- Holds two zoom tubes and two deflecting prisms in line inside a stereo microscope head.
- Datum: its top face, against the body; x across, y back, z up.
- Body: M3 screws from below at (±32, -33), (0, 44); 2 mm dowels at (±20, -33).
- Zoom tubes: axes lean 6 degrees and meet at (0, 0, -199). Each 34 mm flange seats 195 mm from that point, with a 22.36 mm spigot 1.8 mm long. Three M2 screws from above on a 29 mm circle, at 15, 115 and 215 degrees from +x (right), -35, 65 and 165 (left).
- Prisms: 18 mm wide, flat base at z = 15, centred at x = ±23.3, back edge at y = 8. The middle 14 mm of the base's width reflects forward of y = 3 and must touch nothing there. Both must stand level with each other.
- Drive bracket: against z = -3; M3 from below at (±17, 30), 2 mm dowels at (±25, 31).
- Stray light spoils the image. 4,000 a year.

The seats of both tubes and both prisms belong on one piece, so errors don't add up across joints. I die cast it in aluminium: a 3 mm plate with two hollow towers, painted matt black against stray light.

The towers lean 6 degrees but the die opens straight. I taper them 8.5 degrees, which still leaves 2.5 degrees of draft on the steepest side. Flange seats are milled square to each leaning axis, with 22.4 mm bores for the spigots. The M2 heads sit in 5 mm spot faces with 3 mm of metal under them.

Both prism seats are milled in one plane, because a prism tilted against its partner would turn one image. Each prism is cemented between two cheeks 18.06 mm apart, against a stop behind it. Under the reflecting part of its base a 15 mm wide strip is cut 0.5 mm deep and back to y = 4, to keep metal and cement off the glass there. The reflecting part is 14 mm wide and reaches back to y = 3: a 13 mm strip would leave up to 0.5 mm of it on metal at each side, and behind a strip that ended at y = 0 the rim of the tower's bore would touch its outer edge. The 15 mm strip leaves the prism 1.5 mm to rest on at each side. It is milled with a 3 mm cutter, whose radius in the back corner still clears the reflecting part. Small bosses give the bracket screws 6 mm of thread.

The model, in CadQuery:

```python
"""Chassis. Its top face, the brief's datum, lies at z = 47 here."""

import cadquery as cq
from math import asin, atan2, cos, degrees, radians, sin, sqrt, tan

SIDES = (1, -1)  # right, left
STOCK = 0.5
CLEAR = {2: 2.4, 2.5: 2.9, 3: 3.4}
PIN_HOLE = 1.98
PIN_SLIP = 2.02
LEAN, VIEW = 6, 45
FOCUS_Z, WORKING = -152, 105.5
BEND_Z = 55
GLASS = 1.517
PRISM_APERTURE, PRISM_W, PRISM_BACK = 14, 18, 8  # half-penta prism
PRISM_Z = BEND_Z + PRISM_APERTURE / 2
CEMENT = 0.06
CHASSIS_Z = 44
CHASSIS_T = 3
CHASSIS_TOP = CHASSIS_Z + CHASSIS_T
CHASSIS_SCREWS, CHASSIS_DOWELS = [(32, -33), (-32, -33), (0, 44)], [(20, -33), (-20, -33)]
TOWER_D, TOWER_BORE, TOWER_DRAFT, SPOT_D = 30.6, 22.4, 8.5, 5
CHEEK, CHEEK_ENDS, RELIEF = 4, (-6, 2), 0.5
RELIEF_BACK = 4  # the prism's base reflects forward of y = 3
GEAR_AT = 77.5
FLANGE_D = 34
FLANGE_TOP = 89.5
FLANGE_GRIP = 3
SPIGOT_L = 1.8
FLANGE_PCD, FLANGE_ANGLES = 29, (80, 180, 280)  # clear of the prism on both sides
MODULE = 0.8
RING_TEETH = 40
TRANSFER_TEETH = 36
RING_W = 3
BRACKET_SCREWS, BRACKET_DOWELS = [(17, 30), (-17, 30)], [(25, 31), (-25, 31)]


def polar(r, angle):
    return r * cos(radians(angle)), r * sin(radians(angle))


def tube(side):
    """A zoom tube's frame: z along the light, from the front rim."""
    return cq.Location((0, 0, FOCUS_Z), (0, 1, 0), side * LEAN) * cq.Location((0, 0, WORKING))


PRISM_PATH = PRISM_APERTURE * (1 + 0.5 / cos(radians(VIEW)))
PRISM_AT = (PRISM_Z - FOCUS_Z) / cos(radians(LEAN)) - WORKING
ENTRY_X = (PRISM_Z - FOCUS_Z) * tan(radians(LEAN))
EXIT_X = ENTRY_X + PRISM_PATH * tan(asin(sin(radians(LEAN)) / GLASS))
RING_X = (WORKING + GEAR_AT + RING_W / 2) * sin(radians(LEAN))
SHAFT_Y = sqrt((MODULE * (RING_TEETH + TRANSFER_TEETH) / 2) ** 2 - RING_X**2)
MESH_ANGLE = degrees(atan2(SHAFT_Y, RING_X))
FOLLOWER_ANGLE = 270 - MESH_ANGLE * (1 + TRANSFER_TEETH / RING_TEETH) - 16.5 * 360 / RING_TEETH  # outward from the front


def cam(side):
    """A zoom tube's frame with x toward the followers."""
    return tube(side) * cq.Location((0, 0, 0), (0, 0, 1), side * FOLLOWER_ANGLE - 90)


def prism_seat(side):
    return cq.Workplane("XY", origin=(side * (ENTRY_X + EXIT_X) / 2, 0, PRISM_Z))


def peg(frame, z, d, height, draft):
    """A cone from z in the frame, d across there, that narrows by its draft."""
    cone = cq.Solid.makeCone(d / 2, d / 2 - height * tan(radians(draft)), height)
    return cq.Workplane(obj=cone.moved(frame * cq.Location((0, 0, z))))


def drills(frame, z, points, d, length):
    """Cylinders that rise from z in the frame."""
    plane = cq.Plane(frame * cq.Location((0, 0, z)))
    return cq.Workplane(plane).pushPoints(points).circle(d / 2).extrude(length)


def chassis_casting():
    (x, y), (_, back) = CHASSIS_SCREWS[0], CHASSIS_SCREWS[2]
    corners = [(x + 7, y - 6), (x + 11, 0), (x + 7, 34), (12, back + 6), (-12, back + 6), (-x - 7, 34), (-x - 11, 0), (-x - 7, y - 6)]
    outline = cq.Sketch().polygon(corners + corners[:1]).vertices().fillet(6).reset()
    body = cq.Workplane("XY", origin=(0, 0, CHASSIS_Z)).placeSketch(outline).extrude(CHASSIS_T, taper=3)
    for x, y in BRACKET_SCREWS:
        body = body.union(peg(cq.Location((x, y, 0)), CHASSIS_TOP, 7, 3, 4))

    above = cq.Workplane("XY", origin=(0, 0, CHASSIS_Z + 1)).rect(200, 200).extrude(100)
    tower_l = PRISM_AT + CHEEK - FLANGE_TOP
    for side in SIDES:
        pad = peg(tube(side), FLANGE_TOP - STOCK, FLANGE_D, 8, -TOWER_DRAFT)
        tower = peg(tube(side), FLANGE_TOP, TOWER_D, tower_l, TOWER_DRAFT)
        room = peg(tube(side), FLANGE_TOP - 1, TOWER_BORE, tower_l + 1, TOWER_DRAFT)
        foot = cq.selectors.BoxSelector(
            (side * 2, -20, CHASSIS_TOP - 0.1), (side * 40, 20, CHASSIS_TOP + 0.1), boundingbox=True
        )
        body = body.union(tower.intersect(above)).edges(foot).fillet(1)
        body = body.union(pad.cut(above)).cut(room)
    return body


base = cq.Location((0, 0, 0))
chassis = (
    chassis_casting()
    .cut(drills(base, CHASSIS_Z, CHASSIS_SCREWS, CLEAR[3], CHASSIS_T))
    .cut(drills(base, CHASSIS_Z, BRACKET_SCREWS, 3, 6))
    .cut(drills(base, CHASSIS_Z, CHASSIS_DOWELS, PIN_SLIP, CHASSIS_T))
    .cut(drills(base, CHASSIS_Z, BRACKET_DOWELS, PIN_HOLE, CHASSIS_T))
)
flange_screws = [polar(FLANGE_PCD / 2, angle) for angle in FLANGE_ANGLES]
for side in SIDES:
    spot_z = FLANGE_TOP + FLANGE_GRIP
    chassis = (
        chassis.cut(drills(tube(side), FLANGE_TOP - 1, [(0, 0)], FLANGE_D + 2, 1))
        .cut(drills(tube(side), FLANGE_TOP, [(0, 0)], TOWER_BORE, SPIGOT_L + RELIEF))
        .cut(drills(cam(side), spot_z, flange_screws, SPOT_D, PRISM_AT + CHEEK - spot_z))
        .cut(drills(cam(side), FLANGE_TOP, flange_screws, CLEAR[2], FLANGE_GRIP))
    )
    # the prism is cemented between two cheeks, against a stop behind it
    cheeks = (
        prism_seat(side)
        .pushPoints([(way * (PRISM_W + CEMENT + TOWER_D) / 2, sum(CHEEK_ENDS) / 2) for way in SIDES])
        .rect(TOWER_D, CHEEK_ENDS[1] - CHEEK_ENDS[0])
        .extrude(2 * CHEEK)
    )
    slot = prism_seat(side).center(0, PRISM_BACK - TOWER_D / 2).rect(TOWER_D, TOWER_D).extrude(2 * CHEEK).cut(cheeks)
    # its base is free where it reflects, with 0.5 mm to spare at each side
    relief = prism_seat(side).center(0, RELIEF_BACK - TOWER_D / 2).box(PRISM_APERTURE + 1, TOWER_D, 2 * RELIEF)
    chassis = chassis.cut(slot).cut(relief)

result = chassis
```
